Design the cushion that goes both under and on top of a small solenoid valve in a plastic pump box, to keep its click and warmth off the housing. The valve's steel frame is 13 mm wide and 20 mm long and leaves 1 mm of height at each place. It is open at top and bottom inside a rim 1 mm thick, and two ribs 10 mm long, 12 mm apart, press down over the middle of the rim's long sides. The valve weighs 15 g and must not rattle or rise after a knock. Each box takes two, so 6,000 are used a year.

With 1 mm of height to fill, a 1.5 mm polyurethane foam sheet is squeezed by a third. That keeps a steady push on the valve and still gives under its click.

The pad is 13 mm wide, the full width of the frame. This matters at both places, where only the two 1 mm sides carry load: a narrower pad would sink into the open middle and let the valve rise or drop. Its 12 mm length covers the 10 mm ribs with 1 mm to spare at each end.

The same rectangle serves below, so one steel-rule die cuts both. An adhesive face holds one pad to the floor and the other to the frame during assembly.

The model, in CadQuery:

```python
"""Valve pad."""

import cadquery as cq

FOAM_T = 1.5
VALVE_W = 13
PAD_L = 12

result = cq.Workplane("XY").rect(VALVE_W, PAD_L).extrude(FOAM_T)
```
